- Gives a magnetic catch something to hold on a clear acrylic door of a food cabinet.
- The door is 4 mm thick and has no holes near its top edge; none may be added.
- The catch sits inside the cabinet. Its face covers the door's inner side from the free edge to 26 mm along, and from the top edge to 13 mm down. It pulls with 10 N, and its position is set to suit the fitted part.
- Pressing the door pushes this part against the catch, many times a day.
- A lid's rim passes 4 mm above the door's top edge.
- Damp cloths and food vapour reach it.
- Each robot has two doors: 2,400 a year.

With no holes allowed, the part has to grip the door's edge, so it is a clip over the top. The magnet needs a ferritic steel and the damp calls for stainless: grade 430 is both.

The strip is 1.2 mm thick and 26 mm wide. Its rear leg lies flat on the inner face, held by tape, and reaches 15 mm down to cover the catch. The front leg stands 2.3 mm off the outer face and has two M3 threads. Short screws there press on the door and pinch it against the rear leg, which takes up any difference in sheet thickness. The bend rises 2.4 mm over the edge, inside the 4 mm available.

The blank is laser-cut. The legs are only 6.3 mm apart inside, too tight for a press brake's punch, so it is folded round a bar in a fixture.

The front leg's two lower corners stand 2.3 mm off the door where hands press and cloths wipe: left square, they would scratch and snag. They are rounded to 3 mm, and all edges of the blank are deburred before it is folded, while a tool still reaches both faces.

The model, in build123d:

```python
"""Door strike. A steel clip over the door's top edge, for the magnet. Its rear leg is taped on, and two screws in its front leg pinch the door against it.
The origin lies on that edge, at half the door's thickness and 14 mm from its free edge; z is up."""

from build123d import *

PANE_T = 4
STRIKE_W, STRIKE_H, STRIKE_T, STRIKE_R, STRIKE_GAP = 26, 15, 1.2, 1.2, 2.3
STRIKE_CORNER = 3
STRIKE_BOLTS = [(-7, -9), (7, -9)]
FRONTAL = Plane.XZ.location  # for drawing on the front: y is up, and z points out of the cabinet


def bore(at, z0, z1, d):
    return Solid.make_cylinder(d / 2, abs(z1 - z0), Plane((*at, min(z0, z1))))


def strip(path, t, r):
    """The section of bent sheet, t thick about the middle line path, with inside radius r."""
    with BuildSketch() as section:
        with BuildLine():
            FilletPolyline(*path, radius=r + t / 2)
        trace(line_width=t)
    return section.sketch


STRIKE_FRONT = -PANE_T / 2 - STRIKE_GAP - STRIKE_T


def strike_clip():
    front, back, top = STRIKE_FRONT + STRIKE_T / 2, (PANE_T + STRIKE_T) / 2, STRIKE_R + STRIKE_T / 2
    section = strip([(front, -STRIKE_H), (front, top), (back, top), (back, -STRIKE_H)], STRIKE_T, STRIKE_R)
    with BuildPart() as clip:
        extrude(Plane.YZ * section, STRIKE_W / 2, both=True)
    return clip.part


with BuildPart() as strike:
    add(strike_clip())
    fillet(strike.edges().filter_by(Axis.Y).group_by(Axis.Y)[0], STRIKE_CORNER)  # the front leg's lower corners, where hands press; all edges of the blank are deburred
    add([FRONTAL * bore(p, 0, -STRIKE_FRONT, 3) for p in STRIKE_BOLTS], mode=Mode.SUBTRACT)

result = strike.part
```
